The user's palm drives a desk stamp through this grip, with blows of up to 100 N. It sits on the steel-covered crown of the handle and also frames a lock button.

All positions are from the top of the crown's bead, at its middle.

- Crown: 18.6 mm deep, with a bead along it 3.8 high and about 14.5 wide at its foot, arched at radius 110.
- Two pan-head screws, 2.9 x 13, at 5.5 left and right, driven from above. Their holes end 9.8 below.
- Button: 16 x 5.5, centred 6.2 below, front face 15.5 forward. Behind that face it has an 18 mm wide flange, whose front is 13 forward. It moves back 1.4.
- A separate cap closes front and top. It seats on a plane 12.3 forward and on the rim 38 above. Its two snap arms enter from the front, 7.2 to 8.6 from the middle and 22.7 to 32.7 above, and hook outward 2.6 forward of the middle.
- 100,000 a year.

A hollow ABS moulding suits a grip of this bulk: one slide cores it from above, another forms the socket below. The front wall is 2 to 2.4 mm thick.

Outside, it narrows to 23.6 mm near the foot and swells to 33 mm higher up, so that fingers can close under the swell. The socket copies the beaded crown, and the 100 N passes straight into the steel without loading the screws.

The screws' bosses put the heads 3.8 mm above the crown. Their tips then end 9.2 mm below it, 0.6 mm short of the holes' ends. The open top admits the screwdriver, and the cap hides the heads afterwards.

An apron at the front frames the button. Its slot has 0.2 mm of play all round and is narrower than the flange, so the button can't fall out. Two windows in the front wall admit the cap's arms, and a rib beside each gives its hook a hold.

CAD program (CadQuery, mm):

```python
"""Knob. Heights count from the desk, 134.3 below the top of the crown's bead; the front faces -Y."""

import cadquery as cq
from math import radians, sqrt, tan

DRAFT, PLAY, SNUG = 0.6, 0.2, 0.1  # draft in degrees; play where pieces run, and where they only seat
BASE_X = 48
BASE_Y = 30
YOKE_X, YOKE_Y, CROWN_Z, CROWN_R = 46, 9.3, 130.5, 240
LEG_Z = 49
BEAD_Z, BEAD_R, BEAD_ARC, BEAD_SECTION = 134.3, 110, 44, (8, 8.5)  # the stiffening bead in the crown of the skin
KNOB_FRONT, KNOB_MID, KNOB_TOP, KNOB_FLOOR, KNOB_WALL, CAP_TOP = -12.3, -1, 172.3, 136.8, 2, 176.3
KNOB_ROWS = [(129.6, 11, 12.7, 13.6), (133, 10.9, 12.4, 13.2), (137, 10.8, 11.8, 11.8), (141.5, 11.7, 12.3, 11.2), (148, 13.3, 14.2, 12.8),
             (155, 14.4, 15.9, 15.6), (163, 15.1, 16.6, 16.5), (168.5, 15, 16.3, 16.3), (KNOB_TOP + 0.4, 14.4, 15.5, 15.4)]
KNOB_ROOM = [(KNOB_FLOOR, 8.8, 9.6, 8.8), (143, 9.8, 10.5, 9.2), (156, 12.2, 13.3, 13), (KNOB_TOP + 1, 12.5, 13.7, 13.5)]
APRON_X = 11.3
APRON_Y = -14.8
APRON_Z = 123.8
APRON_TOP = 134.6
BOW_R = 90
HOOK_X, HOOK_Z, HOOK_CATCH = (7.2, 8.6), (157, 167), -2.5  # the cap's snap arms
SCREW_X = 5.5
SCREW_Z = 138.1
SCREW_D = 2.9
BUTTON_W = 16
BUTTON_H = 5.5
BUTTON_Z = 128.1
BUTTON_BACK = -13
NOSE_Y = -11.8


def lean(depth):
    return depth * tan(radians(DRAFT))


def arched(half_width, top, arch_r, bottom):
    shoulder = top - arch_r + sqrt(arch_r**2 - half_width**2)
    return (
        cq.Sketch()
        .segment((-half_width, bottom), (half_width, bottom))
        .segment((half_width, shoulder))
        .arc((0, top), (-half_width, shoulder))
        .close()
        .assemble()
        .reset()
    )


def yoke_form(half_depth=YOKE_Y):
    """All that lies within the yoke's outside, with the bead."""
    axis_z = BEAD_Z - BEAD_R
    bead = (
        cq.Workplane("YZ", origin=(0, 0, axis_z))
        .moveTo(0, BEAD_R - BEAD_SECTION[0])
        .ellipse(BEAD_SECTION[1], BEAD_SECTION[0])
        .revolve(BEAD_ARC, (0, 0), (1, 0))
        .rotate((0, 0, axis_z), (0, 1, axis_z), -BEAD_ARC / 2)
    )
    return (
        cq.Workplane("XZ")
        .placeSketch(arched(YOKE_X, CROWN_Z, CROWN_R, LEG_Z))
        .extrude(half_depth, both=True)
        .union(bead)
        .edges("%BSPLINE")
        .fillet(1.5)
    )


def knob_section(z, front_x, x, depth, front_y=KNOB_FRONT):
    """The knob's outline at one height, from the front round the back."""
    full = 0.68
    side, back = (front_y + KNOB_MID) / 2, KNOB_MID + depth
    return (
        cq.Workplane("XY", origin=(0, 0, z))
        .moveTo(-front_x, front_y)
        .lineTo(front_x, front_y)
        .bezier([(x, side), (x, KNOB_MID)], includeCurrent=True)
        .bezier([(x, KNOB_MID + full * depth), (full * x, back), (0, back)], includeCurrent=True)
        .bezier([(-full * x, back), (-x, KNOB_MID + full * depth), (-x, KNOB_MID)], includeCurrent=True)
        .bezier([(-x, side), (-front_x, front_y)], includeCurrent=True)
        .wire()
        .val()
    )


# the body, cut at the seam of knob and cap, which rises toward the back by the draft
above_seam = (
    cq.Workplane("YZ")
    .polyline([(KNOB_FRONT, KNOB_TOP), (BASE_Y, KNOB_TOP + lean(BASE_Y - KNOB_FRONT)), (BASE_Y, CAP_TOP), (KNOB_FRONT, CAP_TOP)])
    .close()
    .extrude(BASE_X, both=True)
)
knob = cq.Workplane(obj=cq.Solid.makeLoft([knob_section(*row) for row in KNOB_ROWS])).cut(above_seam)

# the apron that frames the button
bow = (
    cq.Workplane("XY", origin=(0, APRON_Y + BOW_R, APRON_Z - 1))
    .circle(BOW_R)
    .extrude(APRON_TOP - APRON_Z + 2)
)
apron = (
    cq.Workplane("XZ", origin=(0, -YOKE_Y - SNUG, 0))
    .placeSketch(arched(APRON_X, APRON_TOP, 45, APRON_Z).vertices().fillet(1.5))
    .extrude(-YOKE_Y - SNUG - APRON_Y + 1, taper=1)
    .intersect(bow)
    .faces("<Y")
    .edges()
    .fillet(0.9)
)
knob = knob.union(apron)

# the hollow in the knob's foot, for the yoke's crown and the button
crown_room = (
    cq.Workplane("XY", origin=(0, 0, APRON_Z))
    .placeSketch(cq.Sketch().rect(2 * 9.5, 2 * 9.8).vertices().fillet(6))
    .extrude(KNOB_FLOOR - KNOB_WALL - APRON_Z, taper=DRAFT)
)
button_room = (
    cq.Workplane("XY", origin=(0, (BUTTON_BACK - 0.05) / 2, APRON_Z))
    .rect(BUTTON_W + 2 * 1.6, 0.05 - BUTTON_BACK)
    .extrude(BUTTON_Z + BUTTON_H / 2 + PLAY - APRON_Z, taper=DRAFT)
)
knob = knob.cut(yoke_form(YOKE_Y + SNUG).union(crown_room).union(button_room))

# the room under the cap, less the catch ribs for the arms of the cap
rib_x = HOOK_X[1] - 0.15
ribs = (
    cq.Workplane("XY", origin=(0, HOOK_CATCH + (0.05 - 1.8) / 2, KNOB_FLOOR))
    .pushPoints([(s * (rib_x + BASE_Y) / 2, 0) for s in (-1, 1)])
    .rect(BASE_Y - rib_x, 1.8 + 0.05)
    .extrude(HOOK_Z[1] + 1 - KNOB_FLOOR, taper=0.5)
)
room = cq.Solid.makeLoft(
    [knob_section(*row, KNOB_FRONT + KNOB_WALL + lean(KNOB_TOP - row[0])) for row in KNOB_ROOM], True
)
knob = knob.cut(cq.Workplane(obj=room).cut(ribs))

# button window
button_window = (
    cq.Workplane("XZ", origin=(0, NOSE_Y, BUTTON_Z))
    .rect(BUTTON_W + 2 * PLAY, BUTTON_H + 2 * PLAY)
    .extrude(NOSE_Y - APRON_Y + 1)
    .edges("|Y")
    .fillet(0.8)
)
knob = knob.cut(button_window)

# screw bosses
screws = [(-SCREW_X, 0), (SCREW_X, 0)]
bosses = (
    cq.Workplane("XY", origin=(0, 0, BEAD_Z - 1))
    .pushPoints(screws)
    .circle(SCREW_D + PLAY)
    .extrude(SCREW_Z - BEAD_Z + 1)
    .cut(yoke_form())
)
screw_holes = (
    cq.Workplane("XY", origin=(0, 0, CROWN_Z))
    .pushPoints(screws)
    .circle(SCREW_D / 2 + PLAY)
    .extrude(SCREW_Z - CROWN_Z)
)
knob = knob.union(bosses).cut(screw_holes)

# windows for the arms of the cap
hook_windows = (
    cq.Workplane("XZ", origin=(0, KNOB_FRONT + KNOB_WALL + 1, sum(HOOK_Z) / 2))
    .pushPoints([(s * sum(HOOK_X) / 2, 0) for s in (-1, 1)])
    .rect(HOOK_X[1] - HOOK_X[0] + 2, HOOK_Z[1] - HOOK_Z[0] + 2 * SNUG)
    .extrude(KNOB_WALL + 2)
)
result = knob.cut(hook_windows)
```
